Inside a pressure filter, a perforated cage holds the filter bag and hangs from a ledge. This part is that ledge, and no unfiltered solution may slip past it. The vessel is a tube with a 195 mm bore. The cage's body is 173 mm across and reaches 408 mm down through the ledge; its top ring is 190 mm across, flat underneath, and rests on the ledge's upper face. The cage is lifted out upward by hand to be cleaned.

Dirty solution arrives above the cage and leaves below. The pump gives 4.1 bar at full flow and more when a blocked bag stops the flow, and all of that presses the cage down. The vessel is designed for 6.9 bar. The seal is an O-ring of 178 mm bore and 3 mm cord. The solution is alkaline detergent with rust inhibitor at 60 to 80 °C. One goes in each of 150 machines a year.

Over the vessel's whole 195 mm bore, a blocked bag at 6.9 bar loads the ledge with 29 860 × 0.69 = 20.6 kN. Spread round its rim, that is 34 N per mm of weld, so a plain 8 mm ring of S235 is ample.

The outside is 194.7 mm, a welding fit in the tube. A 2 mm bevel on the upper edge takes the seal weld, so no bead stands up under the cage's ring. The 175 mm bore leaves the cage 1 mm all round.

The O-ring's groove is in the upper face, 4 mm wide and 2.4 mm deep, which squeezes the 3 mm cord by a fifth. Pressure comes from outside and pushes the cord inward, so the groove's inner wall is at 178 mm, where it backs the ring up.

The blank is laser-cut with a wide inner margin. Screws through that margin hold it flat while the groove is milled; then it is bored out and bevelled.

The model, in FreeCAD:

```python
"""Cage seat."""

import FreeCAD as App
import Part
from FreeCAD import Vector

FIT_UP = 0.3  # gap at a welded joint
FILTER_D = 203
FILTER_T = 4
SEAT_T = 8
SEAT_BEVEL = 2
CAGE_D = 173
CAGE_PLAY = 2  # in its seat
CAGE_SEAL_GROOVE = (178, 186, 2.4)


def turned(*profile):
    """Revolves corners given as (diameter, z) about z."""
    points = [Vector(d / 2, 0, z) for d, z in profile]
    section = Part.Face(Part.makePolygon(points + points[:1]))
    return section.revolve(Vector(0, 0, 0), Vector(0, 0, 1), 360)


outside, bore, (inner, outer, depth) = FILTER_D - 2 * FILTER_T - FIT_UP, CAGE_D + CAGE_PLAY, CAGE_SEAL_GROOVE
seat = turned((bore, 0), (outside, 0), (outside, SEAT_T - SEAT_BEVEL), (outside - 2 * SEAT_BEVEL, SEAT_T),
              (outer, SEAT_T), (outer, SEAT_T - depth), (inner, SEAT_T - depth), (inner, SEAT_T), (bore, SEAT_T))

result = seat
Part.show(result)
```
